Hollow robot joints need a guard between their wires and the fast rotor, which also carries the output's angle back to a sensor. Datum: the output hub's face under the gear; positions run toward the motor.

- A gear boss, 4.3 mm thick, lies on the hub. Both have a 16 mm bore, and the tube must centre them.
- Eight M5 screws on a 24 mm circle, heads 8.5 mm across, clamp the boss to the hub and pass 120 N m.
- A fixed axle with a 17.6 mm bore surrounds the tube from 29.2 to 48.7 mm.
- Magnet ring 10 × 15 × 3.5 mm, bonded from 46.4 to 49.9 mm.
- Some joints hold a slip ring capsule, 12.5 × 27 mm, its motor end at 45.4 mm, with a 5 mm rotor stub. Others pass three 1.6 mm wires.
- Air must get past the capsule for a vacuum test.
- Dry inside. 400 a year.

One turned piece does for both kinds of joint, which makes one batch of 400. It is aluminium 7075-T6, which is non-magnetic and so doesn't disturb the magnet's field.

A 15.98 mm pilot runs through the gear's boss and 3 mm into the hub, so it lines them up. Above it, a flange 33 mm across and 1.5 mm thick lies under all eight screw heads and spreads their clamp.

The long part is 14.6 mm outside and 12.6 mm inside. That leaves 1.5 mm to the fixed axle and 0.05 mm a side for the capsule's adhesive. At the motor end the bore narrows to 8 mm. The step stops the capsule, the stub and the wires still pass, and the outside becomes a seat for the magnet ring.

A 2 mm cross hole stands 14.3 mm from the hub's face. The capsule begins at 18.4 mm, so air leaves below it and passes outside the tube.

CAD program (OpenSCAD, mm):

```openscad
// Small wire tube. z = 0 is the housing's mouth; the hub's face under the gear, the brief's datum, is at z = 0.7, and z rises toward the motor.

$fn = 96;
eps = 0.01;

// Gear
gear_w = 7.5;
boss_z = 0.7;  // the flexspline's output face
boss_r = 16;
boss_t = 4.3;
boss_pcr = 12;

// Motor
stack = 10;

GLUE = 0.025;
LEAD_IN = 0.4;
SPLINE_Z = 22;
BOSS_SCREWS = 8;
CLAMP_T = 1.5;
MAGNET_OVER = 2;
CUP_FLOOR = 1.7;
POST_H = 2.6;
WIRE_TUBE_R = 7.3;
WIRE_BORE_R = 6.3;
WIRE_NECK_R = 4;
MAGNET_BORE_R = 5;
MAGNET_T = 3.5;
VENT_D = 2;
VENT_RISE = 8.5;
CLEARANCE = 5.5;  // for the M5 boss screws

pilot_r = boss_r / 2;
clamp_z = boss_z + boss_t + CLAMP_T;
end_z = SPLINE_Z + gear_w;

stack_z = end_z + 5.7;
stack_end = stack_z + stack;
floor_z = stack_end + MAGNET_OVER + 0.5;
board_z = floor_z + CUP_FLOOR + POST_H;
magnet_z = board_z - 1.4 - MAGNET_T;
slip_z = magnet_z - 1;

function xy(p) = [p[0], p[1]];

function toward(a, b) = (b - a) / norm(b - a);

// The points of a closed section; a third number on a corner is its chamfer.
function chamfered(corners) =
    let (n = len(corners))
    [for (k = [0 : n - 1])
        let (here = xy(corners[k]))
        each len(corners[k]) > 2
            ? [for (step = [n - 1, 1])
                here + corners[k][2] * toward(here, xy(corners[(k + step) % n]))]
            : [here]];

// A section of (radius, z) corners, revolved about z.
module turned(corners) {
    rotate_extrude() polygon(chamfered(corners));
}

module boss_holes() {
    for (k = [0 : BOSS_SCREWS - 1])
        rotate([0, 0, (k + 0.5) * 360 / BOSS_SCREWS])
            translate([boss_pcr, 0, clamp_z - CLAMP_T - eps])
                cylinder(d = CLEARANCE, h = CLAMP_T + 2 * eps);
}

module vent() {
    translate([WIRE_TUBE_R - 2, 0, clamp_z + VENT_RISE])
        rotate([0, 90, 0])
            cylinder(d = VENT_D, h = 2 + eps);
}

end = magnet_z + MAGNET_T;
boss = boss_z + boss_t;

wire_tube_section = [
    [WIRE_BORE_R, boss_z - 3, 0.6],
    [pilot_r - 0.01, boss_z - 3, LEAD_IN],
    [pilot_r - 0.01, boss],
    [boss_r + 0.5, boss],
    [boss_r + 0.5, clamp_z],
    [WIRE_TUBE_R, clamp_z],
    [WIRE_TUBE_R, magnet_z],
    [MAGNET_BORE_R - GLUE, magnet_z],
    [MAGNET_BORE_R - GLUE, end, 0.2],
    [WIRE_NECK_R, end, 0.3],
    [WIRE_NECK_R, slip_z],
    [WIRE_BORE_R, slip_z]
];

difference() {
    turned(wire_tube_section);
    boss_holes();
    vent();
}
```
